Two drive motors in each robot vacuum need a first gear on their shafts, 100,000 a year in all. The shaft is 2 mm across with a flat 0.6 mm from its axis, and ends 7.5 mm from the motor's face; the mating gear is PA6, module 0.5, 33 teeth with a profile shift of -0.3, on a centre 11.25 mm away, its teeth lying 2.4 to 5.4 mm from that face. Torque peaks at 10 mN m in either direction, the usual speed is about 5,000 rpm, the gears are greased once for life, and a stop beside the shaft stands 7.4 mm from the motor's face.

The centre distance settles the tooth count: 2 x 11.25 / 0.5 - 33 = 12. So few teeth would be undercut at 20 degrees, which a profile shift of +0.3 just avoids; it also matches the mate's -0.3.

At 10 mN m the teeth carry 10 / 3 = 3.3 N, or about 7 MPa over the 3 mm of contact, so plastic will do. Acetal runs well against PA6, and an injection mould makes teeth and bore in one shot.

The bore is 1.94 mm with a matching flat. The press fit holds it, and the flat takes the torque. The pinion is 4.5 mm long, 1.5 more than its mate's teeth, only to grip more shaft, and ends 0.5 mm short of the stop. A 0.3 mm lead-in starts the shaft straight.

The part in CadQuery (millimetres):

```python
"""Wheel pinion."""

from math import acos, cos, degrees, pi, radians, sin, sqrt, tan
import cadquery as cq

LEAD_IN = 0.3
WHEEL_STAGES = ((0.5, 12, 33), (0.5, 12, 33), (0.6, 12, 36), (0.7, 12, 29))
WHEEL_PLANES = ((2.4, 5.4), (5.8, 10.3), (10.7, 14.2))
SHIFT, BACKLASH = 0.3, 0.1


def polar(r, angle, x=0, y=0):
    return x + r * cos(radians(angle)), y + r * sin(radians(angle))


def teeth(workplane, module, count, shift):
    """A spur gear's outline, 20 degree involute, with a tooth on the +x axis."""
    r, angle = module * count / 2, radians(20)
    base, tip, root = r * cos(angle), r + module * (1 + shift), r - module * (1.25 - shift)
    thick = module * (pi / 2 + 2 * shift * tan(angle)) - BACKLASH * module
    involute = lambda a: tan(a) - a
    half = lambda at: degrees(thick / (2 * r) + involute(angle) - involute(acos(min(base / at, 1))))
    radii = (root, (max(root, base) + tip) / 2, tip)
    for k in range(count):
        mid = 360 * k / count
        rise, fall = ([polar(at, mid + way * half(at)) for at in radii] for way in (-1, 1))
        workplane = workplane.lineTo(*rise[0]) if k else workplane.moveTo(*rise[0])
        workplane = (
            workplane.threePointArc(rise[1], rise[2])
            .lineTo(*fall[2])
            .threePointArc(fall[1], fall[0])
        )
    return workplane.close()


def keyed_bore(workplane, d):
    """A motor shaft with its flat."""
    flat = d / 2 - 0.4
    y = sqrt((d / 2) ** 2 - flat**2)
    return workplane.moveTo(flat, -y).lineTo(flat, y).threePointArc((-d / 2, 0), (flat, -y)).close()


stage = WHEEL_STAGES[0]
plane = (WHEEL_PLANES[0][0], WHEEL_PLANES[0][1] + 1.5)
shaft = 2
bore = shaft - 0.06
height = plane[1] - plane[0]

base = cq.Workplane("XY", origin=(0, 0, plane[0]))

gear = teeth(base, stage[0], stage[1], SHIFT).extrude(height)
gear = gear.cut(keyed_bore(cq.Workplane("XY", origin=(0, 0, plane[0])), bore).extrude(height))

# Chamfers the mouth of the bore.
lead_in = (
    cq.Workplane("XY", origin=(0, 0, plane[0]))
    .circle(bore / 2 + LEAD_IN)
    .extrude(LEAD_IN + 0.1, taper=45)
)

result = gear.cut(lead_in)
```
